At each end of a row of four AA cells in a toy, a contact joins one cell to a wire and carries up to 1.2 A; 100,000 are needed a year. It slides down into two facing slots 1 mm wide and 8.7 mm high, 11.3 mm apart across their bottoms at the floor and opening by 0.7° a side toward the top, and must stay there without fasteners; the cell's axis is 7.15 mm above the slots' floor. The guides stop the cell's shoulder 2.1 mm ahead of the slots' back wall, and the plus pole stands at least 1 mm beyond that shoulder: the contact must touch it, but not the flat end of a cell put in backwards. The same piece serves the minus end, with a 4.8 mm coil spring soldered on.

The cell's own shape gives the protection against reversal. With the plate against the slots' back wall, a raised dimple brings the contact's face to 1.6 mm ahead of that wall, which is 0.5 mm behind the guides. A plus pole that stands 1 mm proud reaches it; a flat minus end stops on the guides.

But nothing keeps the plate against that wall: a plate 0.4 mm thick in a 1 mm slot can wedge 0.6 mm further forward. Its dimple then stands 0.1 mm ahead of the guides and touches a cell put in backwards. So the plate is 0.8 mm thick, which leaves it 0.2 mm of play; even if it leans forward as far as the slots' draft lets it, the dimple's upper edge stays 0.1 mm behind the guides. The thicker plate costs 0.5 g more steel.

The piece is stamped from 0.8 mm DC01 steel, which forms and solders well, and is nickel plated against corrosion. The dimple is 0.8 mm high and 6 mm across its flat top, enough to seat the 4.8 mm spring.

The plate is 11.4 mm wide at the bottom and widens upward with the slots. It slides in loosely and wedges over the slots' whole height only at the end. It is 14.3 mm high, which puts the dimple on the cell's axis. A 1.2 mm hole, 5.5 mm below the middle, takes the wire for soldering, clear of the dimple.

The model, in FreeCAD:

```python
"""End contact. The origin is on the cell's axis, at the plate's back face and 7.15 mm above the slots' floor; Y points up and Z toward the cell."""

import FreeCAD as App
import Part
from FreeCAD import Vector

SEAT_TAPER = 0.012
CELL_D = 14.3
CELL_PITCH = 14.6
CONTACT_T = 0.8  # nearly fills the 1 mm slots, so that the dimple can't come ahead of the guides
CONTACT_WIDTH = 11.4
CONTACT_HEIGHT = CELL_D
CONTACT_EYE = 5.5
EYE_HOLE = 1.2
EMBOSS_D = 6
EMBOSS_H = 0.8


def contact_poles(cells):
    return [(k - (cells - 1) / 2) * CELL_PITCH for k in range(cells)]


def contact_outline(cells):
    """Its edges wedge into the drafted guides."""
    half = CONTACT_WIDTH / 2 + contact_poles(cells)[-1]
    return [Vector(a * (half + (b > 0) * CONTACT_HEIGHT * SEAT_TAPER), b * CONTACT_HEIGHT / 2, 0) for a, b in ((-1, -1), (1, -1), (1, 1), (-1, 1))]


cells = 1

outline = contact_outline(cells)
part = Part.Face(Part.makePolygon(outline + outline[:1])).extrude(Vector(0, 0, CONTACT_T))
part = part.makeFillet(1, [e for e in part.Edges if e.BoundBox.ZLength > CONTACT_T / 2])

for x in contact_poles(cells):
    emboss = Part.makeCone(EMBOSS_D / 2 + EMBOSS_H, EMBOSS_D / 2, EMBOSS_H, Vector(x, 0, 0))
    part = part.fuse(emboss.translated(Vector(0, 0, CONTACT_T))).removeSplitter()
    part = part.cut(emboss)
if cells == 1:
    part = part.cut(Part.makeCylinder(EYE_HOLE / 2, CONTACT_T + 2, Vector(0, -CONTACT_EYE, -1)))

result = part.removeSplitter()
Part.show(result)
```
